Design one right-angled bracket that serves three places in a toy crawler. Measure everything from its outer heel.

In two places it joins a side beam of the front frame to a cross beam. In the third it stands a cable mast on the deck. One leg is bolted at 10 and 25 mm, the other at 10 and 20 mm, with M3 screws. Their heads, 5.6 mm across, lie inside the corner. The mating beams are 10 mm wide and follow a 5 mm hole pitch. In the frame two brackets face each other, so the leg bolted at 25 mm must end before 30 mm.

The mast is the worst load: the cable can tug it with 2 N, fore or aft, 172 mm above the deck. Indoor use, assembled by children. Three per crawler, 60,000 a year.

One bracket for all three places means one mould and no left or right to mix up. The legs are 29.5 and 23.5 mm long, so two brackets facing each other keep 1 mm between them. Both are 10 mm wide, like the beams, and have 3.2 mm holes every 5 mm from 10 mm on.

The tug gives 2 × 172 = 344 N mm at the foot. Through a hole, a 3.5 mm thick leg has a section modulus of 13.9 mm³, so the stress is 25 MPa. ABS bears that.

The inner corner has a 3 mm radius to spread the load at the bend. It ends 6.5 mm from the heel, and the first screw head starts at 7.2 mm, so the head sits flat. The part is injection-moulded and parted along its middle. The holes point two ways, so a slide forms those of each leg.

The model, in build123d:

```python
"""Corner arm."""

from build123d import *

GRID = 5
HOLE = 3.2
BEAM_W, BEAM_T = 10, 3.5
CORNER_LONG, CORNER_SHORT, CORNER_FIRST, CORNER_R = 29.5, 23.5, 10, 3
UPRIGHT = (Align.CENTER, Align.CENTER, Align.MIN)


def cross_hole(start, way, d, length):
    with Locations(Plane(start, z_dir=way)):
        Cylinder(d / 2, length, align=UPRIGHT, mode=Mode.SUBTRACT)


def row(first, last):
    return range(first, last + 1, GRID)


with BuildPart() as part:
    with BuildSketch() as outline:
        Polygon((0, 0), (CORNER_LONG, 0), (CORNER_LONG, BEAM_T), (BEAM_T, BEAM_T), (BEAM_T, CORNER_SHORT), (0, CORNER_SHORT), align=None)
        fillet(outline.vertices().sort_by_distance((BEAM_T, BEAM_T, 0))[0], CORNER_R)
        chamfer(outline.vertices().sort_by_distance((0, 0, 0))[0], 1)
    extrude(amount=BEAM_W / 2, taper=0.5)
    mirror(about=Plane.XY)
    for x in row(CORNER_FIRST, int(CORNER_LONG - HOLE)):
        cross_hole((x, 0, 0), (0, 1, 0), HOLE, BEAM_T)
    for y in row(CORNER_FIRST, int(CORNER_SHORT - HOLE)):
        cross_hole((0, y, 0), (1, 0, 0), HOLE, BEAM_T)

result = part.part
```
